- Puts an adjustable drag of 0.15 to 0.6 N on the bobbin thread, up to 0.35 mm thick, as it leaves a sewing hook's basket.
- Datum: basket's axis; heights from the line of the two screws; angles anticlockwise from above.
- Basket's outside: a round pad, r 12.8, from 240° to 345°. The thread comes out of a slit at 287° and must leave at the 240° end.
- Past that end, a 2.5 mm hole in the wall at 233°, height 0.4, is free for keeping the thread in place.
- Two M1.2 screws: one at 335° for fixing, one at 302° for setting the drag, with 0.2 mm pitch.
- Room: from −1.4 to +1.4 in height; a wall turns past at r 14.5.
- Oily, up to 60 °C.
- 20,000 a year.

A strip spring fits the narrow room: 0.3 mm thick and 2.6 mm high, which leaves 0.1 mm above and below. It is pierced and blanked from hard spring steel, then curved on a multi-slide.

The heel follows the pad under the fixing screw. From 328° the leaf lifts off in an arch, 0.6 mm clear of the pad at its highest, and comes down again at 240°, where its tip pinches the thread. The slit lies under the arch. The setting screw holds the arch down by 0.15 mm where it presses and by about 0.2 mm over the slit, which leaves about 0.4 mm there, so a 0.35 mm thread enters freely. An arch only 0.43 mm high would leave about 0.23 mm and squeeze that thread at the slit too, which adds drag. The setting screw's head, 0.6 mm high, stays 0.45 mm inside the turning wall.

The setting screw presses on the arch. As set, its head holds the arch down by 0.15 mm, and that load also keeps the screw from creeping. The tip's pinch is estimated at 0.4 to 1.3 N. With friction of 0.2 on both sides the pull is 0.16 to 0.52 N, short of the upper target unless the thread's wrap adds to it; this needs measuring.

A tab 0.9 mm wide bends 60° into the wall's hole and stops the thread from slipping out. The 1.3 mm screw holes leave 0.65 mm of strip on each side.

The model, in OpenSCAD:

```openscad
// Tension leaf.

$fn = 192;

TENSION_CLEAR = 1.3;
PAD_R = 12.8;
PAD_FROM = 240;
LEAF_T = 0.3;
LEAF_W = 2.6;
LEAF_SCREW_AT = 335;
REGULATOR_AT = 302;
LEAF_LIFT_AT = 328;
LEAF_TO = 343;
LEAF_ARCH_R = 11.25;  // the arch clears the thread at the slit, even when held down
TAB_W = 0.9;
TAB_R = 1.2;
TAB_ANGLE = 60;
TAB_L = 0.4;
LEAF_HALF = (LEAF_LIFT_AT - PAD_FROM) / 2;
LEAF_OFF = (PAD_R - LEAF_ARCH_R) / cos(LEAF_HALF);  // from the basket's axis to the centre of the arch
REGULATOR_R = LEAF_ARCH_R + LEAF_OFF * cos(REGULATOR_AT - PAD_FROM - LEAF_HALF);

function polar(r, angle) = r * [cos(angle), sin(angle)];

// A frame on a round wall: z points outward, x anticlockwise, y along the basket's axis.
module facing(r, angle, z) {
    rotate(angle) translate([r, 0, z]) rotate([90, 0, 90]) children();
}

// A point of the outline, on a circle about the given centre.
function around(centre, r, angle) = centre + polar(r, angle);

// Points of the outline, along an arc about the given centre.
function arc(centre, r, from, to) =
    let (steps = ceil(abs(to - from) * $fn / 360))
    [for (i = [0:steps]) around(centre, r, from + (to - from) * i / steps)];

heel = [0, 0];
arch = polar(LEAF_OFF, PAD_FROM + LEAF_HALF);
tab = polar(PAD_R - TAB_R, PAD_FROM);
tab_to = PAD_FROM - TAB_ANGLE;
tab_end = tab + polar(TAB_L, tab_to - 90);

module outline() {
    polygon(concat(
        // inner side, from the heel to the tab
        arc(heel, PAD_R, LEAF_TO, LEAF_LIFT_AT),
        arc(arch, LEAF_ARCH_R, LEAF_LIFT_AT, PAD_FROM),
        arc(tab, TAB_R, PAD_FROM, tab_to),
        [around(tab_end, TAB_R, tab_to)],
        // outer side, back to the heel
        [around(tab_end, TAB_R + LEAF_T, tab_to)],
        arc(tab, TAB_R + LEAF_T, tab_to, PAD_FROM),
        arc(arch, LEAF_ARCH_R + LEAF_T, PAD_FROM, LEAF_LIFT_AT),
        arc(heel, PAD_R + LEAF_T, LEAF_LIFT_AT, LEAF_TO)
    ));
}

module leaf() {
    difference() {
        linear_extrude(LEAF_W, center = true) outline();

        // only the tab goes past the pad
        facing(PAD_R, PAD_FROM, LEAF_W / 2 - TAB_W)
            translate([-3, -LEAF_W, -1.5])
                cube([3, LEAF_W, 3]);

        for (a = [LEAF_SCREW_AT, REGULATOR_AT])
            facing(REGULATOR_R + 1, a, 0)
                translate([0, 0, -2])
                    cylinder(h = 2, d = TENSION_CLEAR);
    }
}

leaf();
```
